In each hip of a child's walking brace, a hardened steel plate swings 16 degrees each way on a fixed, hardened and ground bush. Design the bearing between them.

- Bush: 11.93 mm in diameter, greased at assembly.
- Plate: 4.5 mm thick, with a 14 mm bore, chamfered on one side.
- Both faces of the plate are thrust faces. Needle rollers run on one, and a bronze flange 20 mm across on the other. Nothing may stand proud of either.
- Radial load: up to 1.03 kN. A lock bolt pushes with 950 N and, square to it, a link with 400 N.
- One swing a second, a million steps before overhaul, in sweat and rain.
- 80 a year. The bearing should be replaceable without scrapping the plate.

Hard steel on hard steel would gall once the grease thins, so the wear goes into a softer ring of phosphor bronze, which can be pressed out and renewed. It is turned from bar.

The outside is 14.04 mm for a press fit in the 14 mm bore, with a tapered start 0.4 mm long so that it enters straight. The bore is 12 mm. Pressing closes it by about 0.03 mm, which leaves 0.04 mm of running play on the bush.

It is 4.4 mm long in a 4.5 mm plate. Centred, it lies 0.05 mm below both faces, clear of the needle rollers and the flange.

Chamfers of 0.3 mm at both ends of the bore lead the bush in. They leave 3.8 mm of bearing length, so the pressure is 1,030 N / (12 × 3.8 mm) = 23 MPa, modest for bronze at this slow swing.

CAD program (build123d, mm):

```python
"""Connector ring."""

from build123d import *

PRESS = 0.04
LEAD_IN = 0.3
PLATE_T = 6.35
PIVOT_D = 15
PIVOT_BUSH_D = 18
SHIM_T = 0.5
CONNECTOR_T = 4.5
AXLE_D = 12
RING_D = 14
TONGUE_T = 4
PIN_D = 6
BUSH_D = 8


def turned(*profile):
    """A piece that is turned about z, from its half section of (diameter, z)."""
    with BuildPart(mode=Mode.PRIVATE) as piece:
        with BuildSketch(Plane.XZ):
            Polygon(*[(d / 2, z) for d, z in profile], align=None)
        revolve(axis=Axis.Z)
    return piece.part


def bushing(bore, profile):
    """The profile is its outside; the bore has a lead-in at both ends."""
    low, high = profile[0][1], profile[-1][1]
    return turned((bore, low + LEAD_IN), (bore + 2 * LEAD_IN, low), *profile, (bore + 2 * LEAD_IN, high), (bore, high - LEAD_IN))


def pressed_in(seat, length):
    return [(seat - LEAD_IN, 0), (seat + PRESS, 0.4), (seat + PRESS, length)]


BUSHES = {"Rocker bush": (PIVOT_D, pressed_in(PIVOT_BUSH_D, PLATE_T - SHIM_T - 0.15)), "Connector ring": (AXLE_D, pressed_in(RING_D, CONNECTOR_T - 0.1)),
          "Pivot bush": (PIN_D, pressed_in(BUSH_D, TONGUE_T - 0.1))}

result = bushing(*BUSHES['Connector ring'])
```
